- Closes the top of a rack-mounted RF generator's sheet-metal box, for screening and safety. 200 a year.
- Datum: the box's upper rim and the middle of its plan.
- Box: 427.6 wide and 377.6 deep inside, walls 1.2. The lid finishes flush with the rim.
- Both side walls and the rear wall have three 3.4 holes, 9 below the rim, 135 apart about the middle.
- Behind the front wall, nuts 11 across stand 4 into the box at 202 each side of the middle. Their highest point is 7.5 below the rim.
- Angles in the box's corners begin 21 below the rim.
- Two fixed rails pass 1.5 above the rim as the generator is drawn out of its cabinet.
- Indoor air; must come off with a screwdriver.

With rails passing 1.5 mm overhead, no screw head may stand on top. The lid therefore sits inside the box with its flanges down and is held through the walls. Sides and rear have flanges 16 high. That leaves 7 mm of sheet below the screws' line and stays 5 mm above the corner angles.

The lid is 427 x 377 outside, which leaves 0.3 a side. At 427.6 x 377.6, exactly the box's inside, it would not surely go in, as bends can come out a few tenths over. The screws draw the side and rear flanges onto the walls.

The front flange is only 7 high, because a deeper one would strike the nuts on the front wall; it clears them by 0.5. It needs no screws and only stiffens the edge and overlaps the wall.

Nobody can hold a nut inside a closed box, so nine 4.2 holes in the flanges take pressed-in M3 nuts. The lid is laser cut and bent from 1.2 galvanised sheet, which needs no paint, so its screwed flanges touch the walls metal to metal and complete the screen.

The model, in build123d:

```python
"""Generator lid, drawn upside down: its top face, level with the box's rim, lies on z = 0, the flanges rise along +z, and the box's front is at +y"""

from build123d import *

UP = (0, 0, 1)
FRONT = (0, -1, 0)
BACK = (0, 1, 0)
LEFT = (-1, 0, 0)
RIGHT = (1, 0, 0)
CUT = Mode.SUBTRACT


def row(count, pitch, middle=0):
    """Evenly spaced places about a middle."""
    return [middle + (k - (count - 1) / 2) * pitch for k in range(count)]


CLINCH = {3: (4.2, 6.3, 1.5), 4: (5.4, 7.9, 2), 6: (8.7, 11, 4)}  # hole, body, height
SHEET = 1.2
GEN_W = 430
GEN_D = 380
LID_FLANGE, LID_SCREWS, LID_SCREW_Z = 16, row(3, 135), 9
LID_LIP = 7
LID_PLAY = 0.3  # each side, so that the lid still goes into the box when its bends come out a little over


def place(x, y, z, out=UP, turn=0):
    """A place whose z points along out. On an upright face x runs to the right and y up, as seen from outside."""
    across = {BACK: LEFT, RIGHT: BACK, LEFT: FRONT}.get(out, RIGHT)
    return Location(Plane((x, y, z), across, out)) * Location((0, 0, 0), (0, 0, turn))


def disc(d, z0, z1, spots=((0, 0),), mode=Mode.ADD, on=Location()):
    """Cylinders or round holes from z0 to z1."""
    with Locations(*[on * Location((x, y, (z0 + z1) / 2)) for x, y in spots]):
        Cylinder(d / 2, abs(z1 - z0), mode=mode)


def pan(w, h, t, east=0, north=0, west=0, south=0):
    """Folded sheet w x h outside, its underside on z = 0, with flanges of these outside heights."""
    bend = 2 * t
    x0, x1 = -w / 2 + bend * bool(west), w / 2 - bend * bool(east)
    y0, y1 = -h / 2 + bend * bool(south), h / 2 - bend * bool(north)
    with BuildPart() as sheet:
        with Locations((x0, y0, 0)):
            Box(x1 - x0, y1 - y0, t, align=Align.MIN)
        for high, start, out, length in ((east, (x1, y1), RIGHT, y1 - y0), (north, (x0, y1), BACK, x1 - x0), (west, (x0, y0), LEFT, y1 - y0), (south, (x1, y0), FRONT, x1 - x0)):
            if high:
                with BuildSketch(Plane(start, out, Vector(out).cross(Vector(UP)))):
                    with Locations((0, bend)):
                        Circle(bend)
                        Circle(t, mode=CUT)
                    Rectangle(bend, bend, align=Align.MIN, mode=Mode.INTERSECT)
                    with Locations((t, bend)):
                        Rectangle(t, high - bend, align=Align.MIN)
                extrude(amount=length)
    return sheet.part


with BuildPart() as lid:
    add(pan(GEN_W - 2 * (SHEET + LID_PLAY), GEN_D - 2 * (SHEET + LID_PLAY), SHEET, LID_FLANGE, LID_LIP, LID_FLANGE, LID_FLANGE))
    disc(CLINCH[3][0], 0, GEN_D, [(x, LID_SCREW_Z) for x in LID_SCREWS], CUT, place(0, 0, 0, FRONT))
    disc(CLINCH[3][0], -GEN_W, GEN_W, [(y, LID_SCREW_Z) for y in LID_SCREWS], CUT, place(0, 0, 0, RIGHT))

result = lid.part
```
